Work on our 20-ton press stands on two loose plates that bridge the bed. The user slides them apart to let a shaft through and lifts them off by hand, so keep each under 3 kg.

The bed is two parallel steel rails with flat tops. Measured from the centreline between them, each rail starts at 51 mm and ends at 99 mm. The plate lies across both and isn't fastened.

The press gives 196 kN. Work seldom sits evenly, so allow 60% of that on one plate, 118 kN, landing at the middle of the gap. Full force on a single plate is ruled out by the instructions.

Expect dropped parts, oil and damp. We make 6,000 a year.

The weight limit settles the material. Each rail takes 59 kN at 51 mm from the centre, which is 3.0 kNm. On a section 100 mm wide and 15 mm thick that makes 802 MPa. Wear steel of 450 HB yields at about 1,100 MPa, so it holds with a margin of about 1.4. Structural steel S355 with the same margin would need about 26 mm, and the plate would weigh 4 kg instead of 2.3.

Hard plate is awkward to machine, so the shape asks for none: a rectangle of 100 x 197 mm, cut by laser, with 2 mm corner radii and no holes. The 197 mm length covers both rails almost to their outer edges. A powder coat keeps rust off, though it will wear where work is pressed.

The model, in FreeCAD:

```python
"""Press plate."""

import FreeCAD as App
import Part
from FreeCAD import Vector

PLATE_R = 2
CHANNEL_W = 100
CHANNEL_H = 48
BEAM_GAP = CHANNEL_W + 1  # 1 mm less than the gap between the rails, so that the plate ends 0.5 mm inside their outer edges
DEPTH = BEAM_GAP + 2 * CHANNEL_H
PLATE_W = 100
PLATE_T = 15

plate = Part.makeBox(PLATE_W, DEPTH, PLATE_T, Vector(-PLATE_W / 2, -DEPTH / 2, 0))
vertical_edges = [e for e in plate.Edges if abs(e.tangentAt(e.FirstParameter).z) > 0.99]
result = plate.makeFillet(PLATE_R, vertical_edges)

Part.show(result)
```
